This is one long side of the case of a rack-height power supply. It closes the gap between floor and cover, passes two water fittings and lets in cooling air. Sizes run from the lower corner at the connector end, on the outer face.

- Space to fill: 542 mm long, 129 mm high.
- End panels: M3 countersunk screws at x = 8.5 and 533.5, heights 20, 64.5 and 109. The panels' own flanges lie inside the first and last 18 mm, also along floor and cover.
- Floor and cover: 12 M3 screws each, from x = 26.25 at 44.5 pitch, 8.5 in from the outer face. They are driven from outside and need threads here.
- Water: two grommets for 22 mm holes at x = 467 and 497, height 25.
- Air inlet: at least 1400 mm² between x = 20 and 90; IP20.
- Every seam must conduct to earth.
- Yearly need: 400.

The wall needs threads along two edges, flush screws at its ends and bare contact all round. A 1.5 mm sheet of 5052, turret-punched and bent, gives all three without dedicated dies, and 5052 bends well at a 1.5 mm inside radius.

Flanges 16 mm wide turn inward at top and bottom and carry 12 holes each for M3 clinch nuts, since the sheet is too thin to tap well. They start 20 mm from each end, because the end panels' flanges fill the first 18 mm in the same plane. A slit 2 mm wide and 6.5 mm deep separates flange from flat end and runs past the 3 mm bend zone, so the bend does not tear the sheet.

The air inlet is 58 slots of 14.5 x 2 mm in 23 staggered rows, about 1630 mm² open. At 2 mm wide they keep fingers out, and the 2 mm webs between rows are thicker than the sheet, so they survive punching.

The model, in CadQuery:

```python
"""Near wall.

The outer face is at z = 0. x runs from the middle of the length, with the connector
end at x = -271. y is the height above the case's underside, so that the wall's lower
edge is at y = 2.
"""

import math

import cadquery as cq


def row(count, pitch):
    return [(i - (count - 1) / 2) * pitch for i in range(count)]


L = 542
H = 133
MID = H / 2
LID_T, T, BEND_R = 2, 1.5, 1.5
BEND = T + BEND_R
WALL_H = H - 2 * LID_T
WALL_FLANGE = 16
SLIT_X, SLIT_W, SLIT_DEPTH = 252, 2, 6.5
SCREW_PITCH, SCREW_EDGE = 44.5, 8.5
SINK_D = 6.72
WALL_HOLE = 4.6
NUT_HOLE = 4.2
SLOT_L, SLOT_W, SLOT_PITCH, ROW_PITCH, ROWS = 14.5, 2, 23.2, 4, 23
VENT_TOP, SIDE_VENT_X = 109, -219
PORTS, PORT_Z, GROMMET_HOLE = (196, 226), 27, 22


def vent_field(middle, columns):
    """Middles of staggered slots."""
    return [
        (middle + u, VENT_TOP - r * ROW_PITCH)
        for r in range(ROWS)
        for u in row(columns - r % 2, SLOT_PITCH)
    ]


LONG_ROW = row(12, SCREW_PITCH)
SIDE_ROW = row(3, SCREW_PITCH)
WALL_SCREWS = [(s * (L / 2 - SCREW_EDGE), MID + z) for s in (-1, 1) for z in SIDE_ROW]
SIDE_SLOTS = vent_field(SIDE_VENT_X, 3)


def flange(edge, length, width, holes, inset):
    """A flange turned inward along y = edge, with holes for clinch nuts."""
    c = math.sqrt(0.5)
    y, z = edge - BEND, -BEND
    nut_holes = (
        cq.Workplane("XZ", origin=(0, edge, 0))
        .pushPoints([(x, -inset) for x in holes])
        .circle(NUT_HOLE / 2)
        .extrude(T)
    )
    return (
        cq.Workplane("YZ")
        .moveTo(edge, -width)
        .lineTo(edge, z)
        .threePointArc((y + BEND * c, z + BEND * c), (y, 0))
        .lineTo(y, -T)
        .threePointArc((y + BEND_R * c, z + BEND_R * c), (edge - T, z))
        .lineTo(edge - T, -width)
        .close()
        .extrude(length / 2, both=True)
        .cut(nut_holes)
    )


def make_far_wall():
    lip = flange(WALL_H / 2, 2 * SLIT_X - SLIT_W, WALL_FLANGE, LONG_ROW, SCREW_EDGE)
    return (
        cq.Workplane("XY")
        .rect(L, WALL_H)
        .extrude(-T)
        .rarray(1, WALL_H, 1, 2)
        .rect(2 * SLIT_X, 2 * BEND)
        .cutBlind(-T)
        .rarray(2 * SLIT_X, WALL_H, 2, 2)
        .slot2D(2 * SLIT_DEPTH, SLIT_W, 90)
        .cutBlind(-T)
        .union(lip)
        .union(lip.rotate((0, 0, 0), (0, 0, 1), 180))
        .translate((0, MID, 0))
        .pushPoints(WALL_SCREWS)
        .cskHole(WALL_HOLE, SINK_D, 90)
    )


plain = make_far_wall()
result = (
    plain
    .pushPoints(SIDE_SLOTS)
    .slot2D(SLOT_L, SLOT_W)
    .cutBlind(-T)
    .pushPoints([(x, PORT_Z) for x in PORTS])
    .circle(GROMMET_HOLE / 2)
    .cutBlind(-T)
)
```
